The pressure tube of a single-acting lift cylinder in a pallet truck, 300 a year. Heights in mm from its lower end.
- Base: Ø70, with a Ø55.9 spigot reaching up to 15; the joint must be oil-tight.
- Piston: 30 long, rising from 15 by 120, with a Ø56 polyurethane lip seal that is put in from the top.
- Gland: rim Ø70 resting at 196; below it a Ø63 pilot 2.5 long, then a thread M62 × 1.5 down to 177. Its nose, Ø54, ends at 165 and stops the piston.
- Pressure: 13 MPa at the relief valve, so 32 kN on the gland at full lift.
- Air above the piston must escape.
- Room: 72.5 between two ribs.

At 13 MPa a 7 mm wall sees 13 × 56 / 14 = 52 MPa, so plain S355 tube is ample. It welds well to the base and stays within the 72.5 mm. The lower end has a 4.5 mm bevel for that weld.

At full lift the piston pushes up on the gland, which pulls on the tube through the thread. The thinnest ring in that path, at the thread's run-out, is 62.5 inside: 32 kN / 780 mm² = 41 MPa.

The seal's lip is easily cut on its way in. Below the thread a cone of about 16° therefore leads from 60.5 down to the bore over 8 mm. The 3 mm vent opens in that cone, at 171.5. In service the lip never rises above about 145, so it meets neither vent nor thread. The bore is ground for the seal.

The part in CadQuery (millimetres):

```python
"""Cylinder barrel. The seal's lip passes clear of thread and vent, and a 16 degree cone leads it into the bore."""

import cadquery as cq

BORE = 56
BARREL_D = 70
BARREL_LONG = 196
GLAND_THREAD = 62
GLAND_PITCH = 1.5
WELD_GROOVE = 4.5
GLAND_PILOT, GLAND_SEAT, GLAND_SCREWED, BORE_CONE = 63, 3, 19, 8


def turn(points):
    """Revolves corners (diameter, z) about z."""
    return (
        cq.Workplane("XZ")
        .polyline([(d / 2, z) for d, z in points])
        .close()
        .revolve(360, (0, 0, 0), (0, 1, 0))
    )


CONE_Z = BARREL_LONG - GLAND_SCREWED - 3

seat, thread = BARREL_LONG - GLAND_SEAT, BARREL_LONG - GLAND_SCREWED
barrel = turn([
    (BORE + 1, 0),
    (BARREL_D - 2 * WELD_GROOVE, 0),
    (BARREL_D, WELD_GROOVE),
    (BARREL_D, BARREL_LONG),
    (GLAND_PILOT + 1, BARREL_LONG),
    (GLAND_PILOT, BARREL_LONG - 0.5),
    (GLAND_PILOT, seat),
    (GLAND_THREAD, seat),
    (GLAND_THREAD, thread),
    (GLAND_THREAD + 0.5, thread),
    (GLAND_THREAD + 0.5, CONE_Z),
    (GLAND_THREAD - GLAND_PITCH, CONE_Z),
    (BORE, CONE_Z - BORE_CONE),
    (BORE, 0.5),
])

vent = (
    cq.Workplane("YZ", origin=(-BARREL_D / 2, 0, CONE_Z - 2.5))
    .circle(3 / 2)
    .extrude((BARREL_D - BORE) / 2 + 1)
)

result = barrel.cut(vent)
```
